This floor closes the middle bay of a driverless tug and carries its battery. The tug is light for the side pull it sees from its carts, so weight low down between the castors is welcome.

Positions are in mm from the bay's centre, x along the vehicle and y across:

- Welded between bulkheads with inner faces at x ±186 and side walls with inner faces at y ±234; it ties the walls together at the bottom.
- A 26 kg battery is held by two straps with M6 × 12 screws at (±100, ±122), through 4 mm of strap and tray.
- Six switchgear units have 4 mm feet and two M5 × 10 screws each, 30 mm either side of their centres: x ±45 and ±135 at y 161, x ±145 at y −161.
- No nuts below: the underside is close to the floor.
- 200 a year.

Normally I'd save weight here, but this vehicle wants it. A plain S235 plate of 372 × 468 × 12 mm weighs 16.4 kg, near the bottom of the body and between the castors. A 4 mm sheet would give a third of that.

The thickness also does away with nuts. The strap screws reach 8 mm into the plate and the switchgear screws 6 mm, so all sixteen holes are simply tapped through. The plate fills the bay from wall to wall, and its four straight edges are the weld seams.

Laser cutting gives the outline. The holes are then drilled and tapped, and the edges chamfered before the frame is welded and coated. No bends or ribs are needed.

The model, in FreeCAD:

```python
"""Battery floor. Heavy plate: it ties the sides together under the battery, and keeps the weight low and on the castors."""

import FreeCAD as App
import Part
from FreeCAD import Vector

BOTH = (1, -1)
HALF_W = 240
WALL = 6
INNER = HALF_W - WALL
BAY_X = 186
FLOOR_T = 12
STRAP_X = 100
STRAP_Y = 122
STRIP_Y = 161  # switchgear stands on the floor on both sides of the battery
SWITCHGEAR = {"fuse": (-135, STRIP_Y), "control fuse": (-45, STRIP_Y), "drive": (45, STRIP_Y), "minus": (135, STRIP_Y),
              "charge": (145, -STRIP_Y), "charge fuse": (-145, -STRIP_Y)}
GEAR_SCREW_X = 30


def tapped(size, spots):
    return [Part.makeCylinder(size / 2, FLOOR_T, Vector(x, y, 0)) for x, y in spots]


STRAP_SCREWS = [(a * STRAP_X, b * STRAP_Y) for a in BOTH for b in BOTH]
SWITCHGEAR_SCREWS = [(x + s * GEAR_SCREW_X, y) for x, y in SWITCHGEAR.values() for s in BOTH]
FLOOR_HOLES = tapped(6, STRAP_SCREWS) + tapped(5, SWITCHGEAR_SCREWS)

floor = Part.makeBox(2 * BAY_X, 2 * INNER, FLOOR_T, Vector(-BAY_X, -INNER, 0))
floor = floor.cut(Part.makeCompound(FLOOR_HOLES))

result = floor
Part.show(result)
```
